Three 6 mm cables cross a narrow slot in the robot's mast, lying side by side in a groove in an aluminium plate. The groove is 22 mm wide, 7.5 mm deep and 100.3 mm long, and open at both ends. As the lift travels its 750 mm, brushes on the slot's edge wipe along the plate's face, so the cables need a cover that neither stands proud nor leaves an edge for the bristles to catch. The cables stay in place once laid, but they must be able to be pushed through.

Nothing loads the cover except the brushes. Two plates a robot have the groove, which comes to 80 covers a year.

Depth decides this part. Three cables side by side want a channel 18.6 mm wide and 6.2 deep. In a groove of 7.5, and with the cover 0.1 below the plate's face, that leaves 1.2 mm for the roof. Brushes are its only load, so that is enough.

The section is a shallow U that opens toward the groove's floor. Its two side walls are 1.5 mm thick and stand on that floor, so they set the height and take the adhesive. At 21.6 mm overall it drops in with 0.2 a side. It is 98.3 mm long and ends 2 mm short at one end.

It is sintered from PA12: at 80 a year no tool pays, and the thin walls come out without support. But sintering holds the height of 7.4 only to about 0.2, so straight from the printer a cover can stand 0.1 proud of the plate, and the adhesive lifts it a little more. Each one is therefore tried in its groove before it is glued, and its roof rubbed down on abrasive paper until it lies at least 0.1 below the plate's face. That takes off 0.2 at the most, which leaves about 1 mm of roof, and the 0.1 is room for a thin film of adhesive.

The model, in build123d:

```python
"""Cable duct."""

from functools import cache
from build123d import *

def block(x, y, z, mode=Mode.ADD):
    """A box between two values on each axis."""
    with Locations((sum(x) / 2, sum(y) / 2, sum(z) / 2)):
        Box(abs(x[1] - x[0]), abs(y[1] - y[0]), abs(z[1] - z[0]), mode=mode)


WEB_T = 9.53
CARRIAGE_Y = (-149.7, -137)
WEB_WINDOWS = [[(-250, 1335), (-335, 1335), (-378, 1385), (-378, 1490), (-250, 1490)]]
DUCT_Z, DUCT, DUCT_END = 1434, (22, 7.5), WEB_WINDOWS[0][0][0]  # the torso's cables cross the mast's slot inside the left web: groove wide, deep
CABLE_PITCH = 6.2


@cache
def make_cable_duct():
    """It closes a web's groove flush, so that the brushes run over it."""
    floor, half = WEB_T / 2 - DUCT[1], DUCT[0] / 2 - 0.2
    with BuildPart() as duct:
        block((floor, WEB_T / 2 - 0.1), (DUCT_END, CARRIAGE_Y[0] - 2), (DUCT_Z - half, DUCT_Z + half))  # before gluing, its roof is rubbed down to lie at least 0.1 under the web's face
        block((floor, floor + CABLE_PITCH), (DUCT_END, CARRIAGE_Y[0]), (DUCT_Z - 1.5 * CABLE_PITCH, DUCT_Z + 1.5 * CABLE_PITCH), Mode.SUBTRACT)
    return duct.part


result = make_cable_duct()
```
